The crusher's plain flywheel, 1600 mm in diameter, turns inside a drum-shaped guard of 1740 mm outside diameter. The drum's open face is closed by a disc of wire mesh, 825 mm in radius and 3 mm thick, so that one can look in. I need the frame that carries the mesh and closes the edge.

The drum has six tabs with M10 threads, on a radius of 846 mm, at 30 degrees from the horizontal and every 60 degrees from there. The tabs reach inward to a radius of 826 mm. The mesh will be welded on from behind. Fitters take the cover off by hand for service, so it should be light and must not cut them. It stands outdoors. One per machine, 24 a year.

A flat ring does the whole job. Its outside is 1740 mm, level with the drum, so no edge stands out. Its inside is 1600 mm, which gives the mesh a 25 mm lap to weld on. The mesh ends 1 mm short of the tabs, so the ring lies flat on them.

I cut it from 3 mm S235 sheet by laser. It weighs π x (0.87² - 0.80²) x 0.003 x 7850 = 8.6 kg, light enough to lift off by hand with its mesh. Six 11 mm holes lie on the 846 mm radius and leave the M10 screws half a millimetre all round. Tabs welded on by measure can be a millimetre or two out on a drum of this size, so they must be screwed to the ring, as their gauge, while they are welded to the drum.

The ring is too big to tumble, so both rims are broken by 0.25 mm by hand, where fingers grip it. It is painted after the mesh is welded on.

The model, in CadQuery:

```python
"""Wheel guard rim."""

import cadquery as cq

GUARD_R = 870
GUARD_T = 3
TAB_IN = 24
EDGE_BREAK = 0.25  # ground by hand on the cut edges of pieces that are too long to tumble

rim = (
    cq.Workplane("XY")
    .circle(GUARD_R)
    .circle(GUARD_R - 70)
    .extrude(GUARD_T)
    .edges("%CIRCLE")
    .chamfer(EDGE_BREAK)
    .faces(">Z")
    .workplane(origin=(0, 0, 0))
    .polarArray(GUARD_R - TAB_IN, 30, 360, 6)
    .hole(11)
)

result = rim
```
